A robot's gearmotor hangs on an upright sheet rail and drives a chain of 38 links, 9.525 mm pitch. This part joins motor to rail and lets the chain be tightened.

Datum: the motor's axis.
- Motor side: a bearing housing with a nose 43 mm across and a flange of 62. Four M5 screws on a circle of 52, at 45 degrees, pass through this part into the gearhead.
- Rail side: M5 threads at 43 mm to each side, 20 above and 20 below. Between them the rail is cut away 62 mm wide, from its top to 24 below the axis.
- Room: 38 mm above the axis and 34 below.
- The chain pulls almost level, up to 1,020 N, 21 mm beyond the rail-side face; torque is 25 N m at the peak.
- The motor must move at least 2.5 mm each way along the chain.
- 80 a year, in damp and dust.

The rail is open just where the motor sits, so the part has to bridge a 62 mm gap. A flat plate does that, and a laser cuts every feature in one pass: 4 mm aluminium 5052, 112 x 64 mm.

The corner holes are slots, 5.5 mm wide, that let the motor slide 3 mm each way. Moving 3 mm takes up 6 mm of a 362 mm chain, 1.7 % of wear. The pull lies along the slots, so friction must hold it. Four M5 screws at about 4 kN each, with a friction of 0.15, hold 2.4 kN against 1,020 N.

The centre hole is 43.3 mm, an easy fit on the nose. Separate holes for the gearhead's screws would leave a sliver of 1.6 mm beside it. I open them into the centre hole instead, as two slots that cross at right angles; the screw heads still bear on both sides of each.

The model, in CadQuery:

```python
"""Motor plate."""

import cadquery as cq

CLEAR = {3: 3.4, 4: 4.5, 5: 5.5, 6: 6.6, 8: 9.0}  # clearance holes
MOTOR_PLATE, MOTOR_BOLTS, MOTOR_TRAVEL = (112, 64, 4), (86, 40), 6
GEAR_PCD = 52
HOUSING_NOSE_D = 43


plate = (
    cq.Workplane("XY")
    .box(*MOTOR_PLATE, centered=(True, True, False))
    .edges("|Z")
    .fillet(5)
    .faces(">Z")
    .workplane()
    .hole(HOUSING_NOSE_D + 0.3)
)
for angle in (45, -45):  # the screws lie so near the nose that their holes are opened into the centre hole
    plate = (
        plate.faces(">Z")
        .workplane()
        .slot2D(GEAR_PCD + CLEAR[5], CLEAR[5], angle)
        .cutThruAll()
    )
plate = (
    plate.faces(">Z")
    .workplane()
    .rarray(*MOTOR_BOLTS, 2, 2)
    .slot2D(MOTOR_TRAVEL + CLEAR[5], CLEAR[5])
    .cutThruAll()
)

result = plate
```
